A gantry's near stand needs a diagonal between each column and the beam above it, so that braking carriages don't rack the frame.

- Datum: the column's axis at floor level; x runs along the beam, z up.
- Column bolt at x 0, z 3,600 mm; beam bolt at x 660, z 5,030 mm. Both are M16 and run horizontally, square to the diagonal.
- Column and beam have flush outer faces, and the diagonal lies against them.
- Axial load: up to 23 kN, push or pull, if this stand takes all the braking.
- Carriages pass above the beam's top at z 5,130 mm; stay below it.
- Our stock sleeve for bolts through hollow sections is 25 mm outside, 18 mm inside.
- Indoors, dry. 40 a year.

The bolts lie √(660² + 1,430²) = 1,575 mm apart, and the load reverses, so this is a strut. A 60 x 60 x 4 square tube in S235 is stocky enough at this length to yield, at about 200 kN, before its elastic buckling load of about 360. It lies flat against both faces and needs nothing more than sawing and drilling.

Because it is held at one face, the force acts 30 mm off its axis. That adds 0.69 kN m. At the holes, bending and push together come to about 110 MPa, well under 235.

A bolt tightened across bare tube would crush it. The two cross holes are therefore 25 mm, to take the stock sleeve, which is welded in. The tube runs 70 mm past each hole and is cut square. Its top corner then reaches z 5,106 mm, 24 mm under the carriages' way.

CAD program (OpenSCAD, mm):

```openscad
// Knee brace, drawn upright along its own z; the origin lies on its axis at the column bolt, and both bolts run along y.

$fn = 96;

KNEE = [60, 60, 4];
KNEE_Z = 3600;
KNEE_X = 660;
KNEE_END = 70;
SLEEVE_HOLE = 25;
BEAM_Z = 5030;

KNEE_WAY = [KNEE_X, 0, BEAM_Z - KNEE_Z];
eps = 0.1;

module rounded_rectangle(width, depth, r) {
    offset(r = r)
        square([width - 2 * r, depth - 2 * r], center = true);
}

// Cold-formed hollow section to EN 10219, along z.
module tube(size, z0, z1) {
    width = size[0];
    depth = size[1];
    wall = size[2];
    translate([0, 0, z0])
        linear_extrude(height = z1 - z0)
            difference() {
                rounded_rectangle(width, depth, 2 * wall);
                rounded_rectangle(width - 2 * wall, depth - 2 * wall, wall);
            }
}

difference() {
    tube(KNEE, -KNEE_END, round(norm(KNEE_WAY)) + KNEE_END);
    for (z = [0, norm(KNEE_WAY)])
        translate([0, 0, z])
            rotate([90, 0, 0])
                cylinder(d = SLEEVE_HOLE, h = KNEE[1] + 2 * eps, center = true);
}
```
